One double gear is wanted for three places in a cleaning robot: both wheel drives and the roller drive. It turns on a fixed 2 mm steel pin between thrust faces 9.8 mm apart. All gears are module 0.7, 20°; each mating pinion has a profile shift of +0.3 and each mating gear −0.3. Its large wheel, of 46 teeth, is driven by a 12-tooth pinion at 20.3 mm or a 19-tooth one at 22.75 mm; its small end drives a 46-tooth gear at 20.3 mm or a 32-tooth gear, 4.8 mm wide, at 15.4 mm. The roller drive is the hardest duty, with 0.06 N·m on the 32-tooth gear, which is plain acetal, in steady running, 0.25 N·m at a jam and about 3,500 rpm here. It should run quietly without added grease. That makes 900,000 a year.

The worst tooth force is 0.25 N·m / 11.2 mm = 22 N. With a form factor of 0.3 the root sees 22/(4.8 × 0.7 × 0.3) = 22 MPa, which acetal takes for the short time of a jam. Steady running is harder on the bore. In the roller drive the two mates stand on opposite sides of the gear, so their tooth forces add up on the pin: 0.06 N·m / 11.2 mm = 5.4 N at the small end and 5.4 × 4.2/16.1 = 1.4 N at the wheel, together 6.8 N or 6.8/(2 × 9.5) = 0.36 MPa. The bore slides at π × 2 mm × 3,500/60 s = 0.37 m/s, which makes 0.13 MPa·m/s; plain acetal bears only about 0.1 dry. It would also wear and squeak against the 32-tooth gear. So the gear must be moulded in acetal with 20% PTFE, which bears about 0.25 MPa·m/s and still takes the 22 MPa; it then needs neither grease nor a bush.

The centre distances call for 12 teeth on the small end. A shift of +0.3 there avoids undercut roots, and the wheel has −0.3 to match the pinions that drive it. The shifts of each meshing pair add up to zero, which keeps the distances.

The wheel is 4 mm thick and the pinion 5.5 mm long, which leaves 0.3 mm of end play. A recess thins the wheel to a 1.8 mm web behind a 2 mm rim, so the moulding has no thick disc to sink or warp. The bore is 2.14 mm.

The part in FreeCAD (millimetres):

```python
"""Coarse cluster."""

import math
import FreeCAD as App
import Part
from FreeCAD import Vector


def polar(radius, angle):
    return Vector(radius * math.cos(math.radians(angle)), radius * math.sin(math.radians(angle)), 0)


def rise(run, angle):
    return run * math.tan(math.radians(angle))


PRESSURE_ANGLE, BACKLASH, SHIFT, PINION = 20, 0.1, 0.3, 12
COARSE = dict(module=0.7, teeth=46, wheel=4, pinion=5.5)
GEAR_BORE = 2.14


def teeth(module, count, shift=0.0):
    """Involute spur gear with a tooth on +X."""
    pitch = module * count / 2
    base, tip, root = pitch * math.cos(math.radians(PRESSURE_ANGLE)), pitch + module * (1 + shift), pitch - module * (1.25 - shift)
    involute = lambda r: math.tan(math.acos(base / r)) - math.acos(base / r)
    thick = module * (math.pi / 2 + 2 * rise(shift, PRESSURE_ANGLE)) - BACKLASH / 2
    half = lambda r: math.degrees(thick / 2 / pitch + involute(pitch) - involute(max(r, base)))
    radii = (root, (root + tip) / 2, tip)
    edges = []
    for k in range(count):
        up, down = ([polar(r, 360 * k / count + way * half(r)) for r in radii] for way in (-1, 1))
        edges += [
            Part.Arc(*up).toShape(),
            Part.LineSegment(up[2], down[2]).toShape(),
            Part.Arc(*down[::-1]).toShape(),
            Part.LineSegment(down[0], polar(root, 360 * (k + 1) / count - half(root))).toShape(),
        ]
    return Part.Face(Part.Wire(edges))


family = COARSE

module, count, wide = family["module"], family["teeth"], family["wheel"]
wheel = teeth(module, count, -SHIFT).extrude(Vector(0, 0, wide))
pinion = teeth(module, PINION, SHIFT).extrude(Vector(0, 0, family["pinion"]))
pinion.translate(Vector(0, 0, wide))
gear = wheel.fuse(pinion).removeSplitter()

recess = Part.makeCylinder(module * (count - 9) / 2, wide - 1.8).cut(Part.makeCylinder(5 / 2, wide - 1.8))
gear = gear.cut(recess)
gear = gear.cut(Part.makeCylinder(GEAR_BORE / 2, wide + family["pinion"]))

result = gear.removeSplitter()
Part.show(result)
```
